A palletizing robot leads its cables up through a hollow swivel, in a steel tube of 45 mm outside and 41 mm bore. This part guards the loom at both ends of that passage. At the top it sits in the tube's open end; at the bottom it sits in a 41 mm bore that starts at the floor of a recess 50.5 mm across and 6 mm deep, and it may not stand out of that recess. The loom is seven cables of 6 to 12 mm, needs a clear opening of 36.6 mm, and twists up to 160° each way in every cycle. Dust and some grease are about. One design serves both ends, 600 a year.

The cables rub here in every cycle, so the edge must be smooth, slippery and softer than steel. Acetal does that, and at 600 a year it is turned from bar without a mould.

- **Bore:** 37 mm, just over the loom's 36.6. That leaves a 2.1 mm wall inside the 41.25 mm seat.
- **Seat:** 41.25 mm across and 12 mm long. The interference holds it without screws or glue, and a small chamfer starts it. An interference of 0.08 mm would be too little: at this size acetal shrinks about 0.004 mm per kelvin more than steel, so 20 K of cooling would free the liner, or 10 K once half of the squeeze has relaxed, and the lower one could drop out. With 0.25 mm it holds through 30 K even when half relaxed; pressed in, the bore closes to about 36.7 mm, still over the loom's 36.6.
- **Rim:** 50 mm across and 6 mm thick. It covers the tube's 45 mm end and lies flush in the lower recess.
- **Mouth:** it opens from 37 to 40 mm, then to 45 mm at the face, to spare a cable that leans outward a square corner. Plain cones would leave sharp ridges at 37, 40 and 45 mm, where the surface turns by 17°, 35° and 39°, and the cable would rub on them. So each is rounded to a radius of 3 mm; the outermost rounding runs out into the face at 47 mm.

Seat and bore are turned in one chucking, which keeps the thin wall even.

CAD program (FreeCAD, mm):

```python
"""Tube liner. Its rim stands on z = 0; its mouth is flared for the loom to lie on."""

import math

import FreeCAD as App
import Part
from FreeCAD import Vector

LEAD = 0.5  # lead-in chamfer of seats, spigots and shaft ends
TIGHT = {12: 0.04, 20: 0.08, 38: 0.06, 41: 0.25, 45: 0.06, 50: 0.07, 60: 0.04}  # interference of a press fit of that size; at 41 it is acetal in steel, which shrinks loose in the cold
TUBE_BORE = 41
LINER_BORE, LINER_L, LINER_RIM, LINER_RIM_T = 37, 12, 50, 6  # flared bushes that keep the loom off the steel
MOUTH = [(LINER_BORE + 8, LINER_RIM_T), (LINER_BORE + 3, LINER_RIM_T - 2), (LINER_BORE, -1)]  # the flare's ridges: diameter, z
MOUTH_R = 3  # rounds them, so that no cable rubs on an edge


def half_section(*points):
    """The outline to revolve about z, through points (diameter, z) or (diameter, z, chamfer)."""
    spots, outline = [Vector(p[0] / 2, 0, p[1]) for p in points], []
    for k, point in enumerate(points):
        beside = (spots[k - 1], spots[(k + 1) % len(spots)]) if len(point) > 2 else ()
        outline += [spots[k] + (other - spots[k]).normalize() * point[2] for other in beside] or [spots[k]]
    return outline


def rounded_face(outline, ridges, radius):
    """The face within the outline, with its corners at ridges (diameter, z) rounded."""
    corners = []
    for k, spot in enumerate(outline):
        if (round(2 * spot.x, 3), round(spot.z, 3)) in ridges:
            back = (outline[k - 1] - spot).normalize()
            ahead = (outline[(k + 1) % len(outline)] - spot).normalize()
            half = back.getAngle(ahead) / 2
            reach = radius / math.tan(half)
            middle = spot + (back + ahead).normalize() * (radius / math.sin(half) - radius)
            corners.append((spot + back * reach, middle, spot + ahead * reach))
        else:
            corners.append((spot,))
    edges = []
    for k, corner in enumerate(corners):
        edges.append(Part.LineSegment(corners[k - 1][-1], corner[0]).toShape())
        if len(corner) > 1:
            edges.append(Part.Arc(*corner).toShape())
    return Part.Face(Part.Wire(edges))


seat_d = TUBE_BORE + TIGHT[TUBE_BORE]
section = half_section((LINER_BORE, -LINER_L, LEAD), (seat_d, -LINER_L, LEAD), (seat_d, 0), (LINER_RIM, 0), (LINER_RIM, LINER_RIM_T, 1), *MOUTH)
liner = rounded_face(section, MOUTH, MOUTH_R).revolve(Vector(0, 0, 0), Vector(0, 0, 1), 360)

result = liner
Part.show(result)
```
